Top half of a caged toy quadcopter's body, roofing its electronics and four 55.2 mm propellers. Datum: middle of the craft, on the joint with the lower frame, z up.

- Lower frame: rims of 30 to 32.5 mm radius centred at (±33, ±33). Measured from each outward diagonal: 1.2 mm sockets at ±105°, 30.6 mm radius; pairs of lugs at ±37°, 2.9 mm apart, tips at 29.4 mm radius, undersides at z −3.2. Toward the middle of the craft, each rim has a notch 17.6 mm wide down to z −1.5, over the lower half of a 15.5 × 2 mm slot. The hull's edge has a radius of 45 mm at the joint, with noses to 46 mm on the axes.
- Four 1.4 mm tapping screws rise from z −3.3 to −0.2 on the axes, 25 mm out.
- Propeller hubs reach z 1.
- Sensor board, 21 mm across: top at z 3.3, central screw, 1.3 mm hole at x 8.4. Four receivers look out along the axes at z 6.15.
- Four 3 mm lamps on the axes at z 0, flanges 40.6 mm out.
- Power key at (0, 12.8), z 0.2, 3 N.

Loads: 20 N thumb on top, 10 N bumps. 200,000 a year.

One PP moulding carries grilles, turret, clips and power button, so nothing has to be fitted to it but the electronics.

- **Clips:** the lugs ask for 0.5 mm of spring. A 0.8 mm stem, 3.4 mm long, strains 1.5 × 0.8 × 0.5 / 3.4² = 5%, which PP takes for the few times that the frames are opened.
- **Pegs:** 1.3 mm across four crests, which crush in the 1.2 mm sockets and take up the play.
- **Button:** a 3 mm wide tongue, cut free by a U-shaped gap. Its plunger stops 0.05 mm above the key.
- **Grilles:** twelve round 0.9 mm ribs and two hoops per ring. The mould parts along the middle of the ribs.
- **Turret:** a dome 0.95 mm thick at its top and thinner over the windows. Four baffles keep stray light from passing between receivers. The windows are shut-offs between the mould's halves, so the tool needs no slides.

The 20 N thumb load is still to be tested.

The part in CadQuery (millimetres):

```python
"""Upper frame. The joint with the lower frame lies at z = 34.5 (SEAM) here: take 34.5 off a height to get the brief's z."""

import math
import cadquery as cq

HEIGHT = 44.5
ROTOR_SQUARE = 66
ARM = ROTOR_SQUARE / math.sqrt(2)  # middle of the craft to a rotor axis
DIAGONALS = (45, 135, 225, 315)  # rear left, rear right, front right, front left
WALL = 0.9
DRAFT = 0.6
SLOPE = math.tan(math.radians(DRAFT))
CRUSH = 0.09  # interference on the flats and crests of moulded seats and pegs
SEAM = 34.5
RIM_R, BORE_R = 32.5, 30
RIM_SHOULDER = 37.3
RIM_ROUND = 3.8
SEAM_STEP = 0.2  # the upper frame stands back from the lower one, whose ledge marks the seam
RIM_BOSS_ANGLES, CLIP_ANGLES = (-105, 105), (-37, 37)  # pegs locate the halves of a rim, and clips hold its outer side shut
RIM_BOSS_AT, RIM_BOSS_W, RIM_BOSS_T, RIM_BOSS_TOP = 30.4, 3.8, 2.5, 37
PEG_AT, PEG_D, PEG_FLATS, PEG_L = 30.6, 1.3, 1.12, 2
CLIP_R = 29.1
CLIP_T = 0.8
CLIP_W = 2.6
CLIP_HEAD_W = 4.8
CLIP_CATCH = 31.1
CLIP_END = 30.1
SLOT_L, SLOT_H, SLOT_Z = 15.5, 2, 33  # lamp and cooling slot from the hull into each ring
RIBS, RIB_D, HOOP_D = 12, 0.9, 1.05
HOOPS = ((7, 41.05), (20, 40.55))  # radius, height
RIB_END = (30.6, 37)
DECK_R, HULL_ROOM_R = 45, 39.2
CROWN = ((0, 38.5), (42.3, 37.4, 820), (DECK_R - SEAM_STEP, SEAM, 3.2))
NOSE_END = 46
NOSE_ROWS = ((41.7, 4, 2.85), (44, 3.35, 2.8), (NOSE_END, 2.6, 2.5))  # station, half width, half height
BELL = ((0, HEIGHT), (3.5, 43.6, 7.4), (9.5, 40.4), (13.5, 39.25, -12), (24, 37.8))
TURRET_R = 11
STAR_ROOT_W, STAR_TIP_W, STAR_END = 9.6, 6.6, 23.5
WINDOW_W, WINDOW_AT, WINDOW_SILL, SILL_UNDER = 5, 6.8, 38.9, 38.05
LINTEL = ((3.1, 42.65), (3.6, 42.7), (5.8, 41.55), (7.5, 41))  # the roof thins over each window, which so opens 1 mm above the front block
VENTS, VENT_PITCH, VENT_W, VENT_TOP = 4, 11.5, 1.2, 39.3  # on each eave; pitch in degrees
BLOCK_AT, BLOCK_W, BLOCK_L, BLOCK_TOP = 13.3, 3.1, 3.7, 40.2  # marks the front
BUTTON_AT, BUTTON_D, BUTTON_TOP = 12.8, 2.2, 39.5
TONGUE_W, TONGUE_ROOT, TONGUE_GAP = 3, 19.2, 0.7
TONGUE_UNDER = ((13.9, 38), (14.2, 38.17), (16, 38.17), (TONGUE_ROOT + 0.2, 37.7), (TONGUE_ROOT + 0.9, 37.3))  # thins it to 0.7
SHUT_OFF = 0.15  # how far the core passes a wall to open a window in it
PILOT_D = 1.1
PILOT_DEPTH = 3.8
BOSS_D = 3
FRAME_SCREW_AT, FRAME_SCREW_Z = 25, 30.3
BOARD_T = 0.8
BOARD_Z = 32
BOARD_TOP = BOARD_Z + BOARD_T
SENSOR_BOARD_Z = 37
SENSOR_PEG_AT = 8.4
SENSOR_PEG_D = 1.2
SENSOR_BOARD_TOP = SENSOR_BOARD_Z + BOARD_T
LED_D = 3
LED_FLANGE_D = 3.8
LED_FLANGE_T = 1
LED_AT = 40.6
LED_LEAD_PITCH = 2.54
SWITCH_H = 1.4
KEY_D = 1.6
KEY_H = 0.5
KEY_GAP = 0.05


def section(*points, plane="XZ", offset=0):
    """A closed outline. A third number is the radius of the arc that leads to that point; a positive one runs clockwise."""
    outline = cq.Workplane(plane).workplane(offset=offset).moveTo(*points[0])
    for point in points[1:]:
        outline = outline.radiusArc(point[:2], point[2]) if len(point) > 2 else outline.lineTo(*point)
    return outline.close()


def turned(*points):
    """An outline of radii and heights, revolved about Z."""
    return section(*points).revolve(360, (0, 0, 0), (0, 1, 0))


def slab(width, *points, widest=None):
    """An outline in XZ, extruded to both sides. With widest, the sides are drafted upward and downward from that height."""
    reach = width / 2 + 0.1 * (widest is not None)
    body = section(*points, offset=-reach).extrude(2 * reach)
    if widest is not None:
        half, narrow = width / 2, width / 2 - 20 * SLOPE
        sides = section((half, widest), (narrow, widest + 20), (-narrow, widest + 20), (-half, widest), (-narrow, widest - 20), (narrow, widest - 20), plane="YZ", offset=-ARM)
        body = body.intersect(sides.extrude(2 * ARM))
    return body


def post(d, root, tip):
    """A boss or a cored hole: d across at the height of its root, drafted toward its tip."""
    return turned((0, root), (d / 2, root), (d / 2 - abs(tip - root) * SLOPE, tip), (0, tip))


def pilot(mouth, way, depth=PILOT_DEPTH):
    """A tapping screw's cored hole with its lead-in, going up (1) or down (-1) from its mouth."""
    r = PILOT_D / 2
    return turned((0, mouth), (r + 0.2, mouth), (r, mouth + way * 0.3), (r, mouth + way * depth), (0, mouth + way * depth))


def block(x0, x1, width, root, tip):
    """A rib or pocket from x0 to x1, drafted from the height of its root toward its tip."""
    base = cq.Plane(origin=((x0 + x1) / 2, 0, root), xDir=(1, 0, 0), normal=(0, 0, tip - root))
    return cq.Workplane(base).rect(x1 - x0, width).extrude(abs(tip - root), taper=DRAFT)


def both_sides(half):
    return (*half, *((x, -y) for x, y in reversed(half)))


def turn(angle):
    return cq.Location((0, 0, 0), (0, 0, 1), angle)


def polar(radius, count, start=0):
    """Places on a circle about Z, each with its X axis pointing outward."""
    return [turn(start + k * 360 / count) * cq.Location((radius, 0, 0)) for k in range(count)]


def placed(body, *places):
    """A copy of the body at each place."""
    return cq.Workplane("XY").newObject([body.val().moved(place) for place in places])


def rings():
    return polar(ARM, 4, DIAGONALS[0])


def nose():
    """Upper half of a nose, which flows out of the deck and the two rims beside it."""
    rows = [cq.Workplane("YZ", origin=(x, 0, SEAM)).ellipse(half_width, half_height).val() for x, half_width, half_height in NOSE_ROWS]
    body = cq.Workplane(obj=cq.Solid.makeLoft(rows)).faces(">X").edges().fillet(0.4)
    return body.intersect(cq.Workplane("XY", origin=(0, 0, SEAM)).box(200, 200, 20, centered=(True, True, False)))


def emitter_seat(play):
    """Bore, flange groove with its lead-in, and lead way of a 3 mm lamp, half in each frame. The upper groove grips the flange."""
    r, flange, lead = LED_D / 2 + 0.05, LED_FLANGE_D / 2 + 0.05, LED_LEAD_PITCH / 2 + 0.35
    back, front = LED_AT - play, LED_AT + LED_FLANGE_T + play
    seat = section((HULL_ROOM_R - 0.5, 0), (HULL_ROOM_R - 0.5, lead), (back, lead), (back, flange), (front, flange), (front, r), (NOSE_END + 0.5, r), (NOSE_END + 0.5, 0),
                   plane="XY", offset=SEAM).revolve(360, (0, 0, 0), (1, 0, 0))
    return seat.union(slab(2 * flange - 0.2, (back - 0.3, SEAM), (back + 0.05, SEAM + 0.55), (front - 0.05, SEAM + 0.55), (front + 0.3, SEAM), (front - 0.05, SEAM - 0.55), (back + 0.05, SEAM - 0.55)))


def rim_boss(root, tip, dome):
    return (
        cq.Workplane("XY", origin=(RIM_BOSS_AT, 0, root))
        .slot2D(RIM_BOSS_W, RIM_BOSS_T, 90)
        .extrude(tip - root, taper=2 * DRAFT)
        .faces(">Z").edges().fillet(dome)
    )


def on_rims(angles):
    return [ring * turn(a) for ring in rings() for a in angles]


def rim_piece(width, widest, *points):
    """A short length of a profile that runs round the ring, on +X; its ends are drafted both ways from the height widest."""
    return placed(turned(*points), turn(180)).intersect(slab(width, (20, 20), (40, 20), (40, 50), (20, 50), widest=widest))


def grille():
    line = cq.Edge.makeThreePointArc(*(cq.Vector(r, 0, z) for r, z in (*HOOPS, RIB_END)))
    along, radius = line.tangentAt(0), line.radius()
    rib = (
        cq.Workplane(cq.Plane(origin=line.startPoint(), xDir=along.cross(cq.Vector(0, 1, 0)), normal=along))
        .circle(RIB_D / 2)
        .revolve(math.degrees(line.Length() / radius), (-radius, 0, 0), (-radius, -1, 0))
    )
    hoops = (
        cq.Workplane("XZ")
        .pushPoints([cq.Location((r, z, 0), (0, 0, 1), -90) for r, z in HOOPS])
        .circle(HOOP_D / 2)
        .revolve(360, (0, 0, 0), (0, 1, 0))
    )
    return placed(hoops, turn(180 / RIBS)).union(placed(rib, *polar(0, RIBS)))


def upper_room():
    """The hollow under deck and turret, with the shut-offs that open windows and vents."""
    low, inner = SEAM - 0.5, BORE_R + 1
    lintel = placed(turned((LINTEL[0][0], WINDOW_SILL), *LINTEL, (LINTEL[-1][0], WINDOW_SILL)), turn(180))
    lintel = lintel.intersect(block(2, TURRET_R, WINDOW_W - 0.3, SILL_UNDER, HEIGHT))
    dome = (
        turned((0, SENSOR_BOARD_Z - 0.2), (0, HEIGHT - 0.95), (3.1, 42.75, 6.5), (TURRET_R - 1, 39.1), (TURRET_R - 0.95, SENSOR_BOARD_Z - 0.2))
        .union(placed(lintel, *polar(0, 4)))
        .cut(placed(block(WINDOW_AT + SHUT_OFF, TURRET_R + 1, WINDOW_W + 1.6, SILL_UNDER, HEIGHT), *polar(0, 4)))
    )
    ring = turned((0, low), (inner, low), (inner + 0.05, 36.6), (inner + 0.4, 36.95), (39, 38.2), (0, 38.2))
    tongue = slab(TONGUE_W + TONGUE_GAP, *TONGUE_UNDER, (TONGUE_UNDER[0][0], TONGUE_UNDER[-1][1]))
    vent = block(TURRET_R - 1.6, TURRET_R + SHUT_OFF, VENT_W, SENSOR_BOARD_Z, VENT_TOP)
    front = block(BLOCK_AT - BLOCK_L / 2 + WALL, BLOCK_AT + BLOCK_L / 2 - WALL, BLOCK_W - 2 * WALL, SENSOR_BOARD_Z, BLOCK_TOP - WALL)
    return (
        turned((0, low), (0, SILL_UNDER), (14, SILL_UNDER), (20.5, 37.35), (HULL_ROOM_R - 0.05, 36.7), (HULL_ROOM_R, low))
        .cut(placed(ring, *rings()))
        .union(dome)
        .union(placed(tongue, turn(90)))
        .union(placed(vent, *(turn(d + (k - (VENTS - 1) / 2) * VENT_PITCH) for d in DIAGONALS for k in range(VENTS))))
        .union(placed(front, turn(-90)))
    )


def turret():
    base = cq.Workplane("XY", origin=(0, 0, SENSOR_BOARD_Z))
    arm = base.polyline(both_sides(((STAR_END, STAR_TIP_W / 2), (5, STAR_ROOT_W / 2)))).close().extrude(HEIGHT)
    bell = turned((0, SENSOR_BOARD_Z + 0.3), *BELL, (BELL[-1][0], SENSOR_BOARD_Z + 0.3))
    window = block(WINDOW_AT - 0.05, STAR_END, WINDOW_W + 0.1, HEIGHT, WINDOW_SILL)
    front = block(BLOCK_AT - BLOCK_L / 2, BLOCK_AT + BLOCK_L / 2, BLOCK_W, SILL_UNDER, BLOCK_TOP)
    button = turned((0, SILL_UNDER), (0, BUTTON_TOP), (BUTTON_D / 2 - 0.4, BUTTON_TOP), (BUTTON_D / 2, BUTTON_TOP - 0.4, 0.4), (BUTTON_D / 2, SILL_UNDER))
    return (
        base.circle(TURRET_R).extrude(HEIGHT)
        .union(placed(arm, *polar(0, 4)))
        .intersect(placed(bell, turn(45)))
        .cut(placed(window, *polar(0, 4)))
        .union(placed(front, turn(-90)))
        .union(button.translate((0, BUTTON_AT, 0)))
    )


def tongue_gap():
    """The U-shaped gap that frees the power button."""
    outer, tongue = (
        section((-width / 2, TONGUE_ROOT), (width / 2, TONGUE_ROOT), (width / 2, BUTTON_AT), (0, BUTTON_AT - width / 2, width / 2), (-width / 2, BUTTON_AT, width / 2),
                plane="XY", offset=SENSOR_BOARD_Z - 0.5).extrude(4)
        for width in (TONGUE_W + 2 * TONGUE_GAP, TONGUE_W)
    )
    return outer.cut(tongue)


def peg():
    """Four crests that crush in the socket, with flats between them."""
    body = turned((0, SEAM), (PEG_D / 2, SEAM), (PEG_D / 2, SEAM - PEG_L + 0.3), (PEG_D / 2 - 0.2, SEAM - PEG_L), (0, SEAM - PEG_L))
    return body.intersect(cq.Workplane("XY").rect(PEG_FLATS, PEG_FLATS).extrude(HEIGHT))


def rim_clip():
    """A springy stem down the inside of the lower rim; the two wings of its head snap under the lugs there, and let go when it is pushed inward."""
    back, top = CLIP_R + CLIP_T, RIM_BOSS_TOP
    return (
        rim_piece(CLIP_W, CLIP_CATCH, (CLIP_R, CLIP_CATCH), (CLIP_R + 0.06, top - 0.7), (back, top, 0.75), (PEG_AT, top), (PEG_AT, SEAM), (back + 0.06, SEAM), (back, CLIP_CATCH))
        .union(rim_piece(CLIP_HEAD_W, CLIP_CATCH, (CLIP_R, CLIP_CATCH), (back, CLIP_CATCH), (back - 0.01, CLIP_END + 0.5), (back - 0.3, CLIP_END), (CLIP_R + 0.02, CLIP_END)))
        .union(rim_piece(CLIP_HEAD_W + 0.4, SEAM, (back + 0.02, SEAM), (back + 0.05, top - 0.1), (PEG_AT, top - 0.1), (PEG_AT, SEAM)))  # drafts the rim above the wings
    )


def slot_tongue():
    """Fills the notch in the lower frame, and closes the slot from above."""
    wall = cq.Workplane("YZ", origin=(-BORE_R + 2.5, 0, SLOT_Z))  # where the ring faces the middle of the craft
    return (
        turned((BORE_R + 0.05, SLOT_Z), (BORE_R + 0.05, SEAM), (BORE_R + 0.9, SEAM), (BORE_R + 0.9, SLOT_Z))
        .intersect(wall.moveTo(0, 1).rect(SLOT_L + 2, 2).extrude(-4.5))
        .cut(wall.slot2D(SLOT_L, SLOT_H).extrude(-4.5))
    )


def make_upper_frame():
    boss_end = FRAME_SCREW_Z + WALL

    # Deck, noses and the four rims
    rim = turned((0, SEAM), (0, 37.95), (BORE_R - 0.1, 37.95), (RIM_R - SEAM_STEP, SEAM, RIM_ROUND))
    bore = turned((0, SEAM), (BORE_R + 0.05, SEAM), (BORE_R, RIM_SHOULDER), (BORE_R + 0.45, 37.75, 0.5), (37, 38.75), (0, 38.75))
    frame = (
        placed(turned((0, SEAM), *CROWN), turn(45))
        .union(placed(nose(), *polar(0, 4)))
        .union(placed(rim, *rings()))
        .cut(placed(bore, *rings()))
        .union(turret())
        .cut(upper_room())
        .cut(tongue_gap())
        .cut(placed(emitter_seat(-CRUSH / 2), *polar(0, 4)))
        .union(placed(grille(), *rings()))
        .union(placed(slot_tongue(), *rings()))
    )

    # Rim bosses
    frame = (
        frame.union(placed(rim_boss(SEAM, RIM_BOSS_TOP, 0.6), *on_rims(RIM_BOSS_ANGLES)))
        .union(placed(peg(), *(place * cq.Location((PEG_AT, 0, 0)) for place in on_rims(RIM_BOSS_ANGLES))))
        .union(placed(rim_clip(), *on_rims(CLIP_ANGLES)))
    )

    # Bosses for the frame screws
    frame = (
        frame.union(placed(post(BOSS_D + 0.1, 37.5, boss_end), *polar(FRAME_SCREW_AT, 4)))
        .cut(placed(pilot(boss_end, 1, 5.6), *polar(FRAME_SCREW_AT, 4)))
    )

    # Boss, light baffles, rests and peg for the sensor board, and the button's plunger
    baffles = (
        post(BOSS_D + 0.1, HEIGHT, SENSOR_BOARD_TOP)
        .union(placed(block(0.5, TURRET_R - 3, 0.85, HEIGHT, SENSOR_BOARD_TOP), *polar(0, 4, 45)))
        .intersect(turned((0, SEAM), (0, HEIGHT - 0.5), (3.3, 43.15, 7), (TURRET_R - 1, 39.45), (TURRET_R - 1, SEAM)))
    )
    return (
        frame.union(baffles)
        .union(placed(post(SENSOR_PEG_D + 0.8, SILL_UNDER + 0.2, SENSOR_BOARD_TOP), *polar(SENSOR_PEG_AT, 2)))
        .union(post(SENSOR_PEG_D, SENSOR_BOARD_TOP, SENSOR_BOARD_Z - 0.3).translate((SENSOR_PEG_AT, 0, 0)))
        .cut(pilot(SENSOR_BOARD_TOP, 1, 5))
        .union(post(KEY_D, SILL_UNDER + 0.3, BOARD_TOP + SWITCH_H + KEY_H + KEY_GAP).translate((0, BUTTON_AT, 0)))
    )


result = make_upper_frame()
```
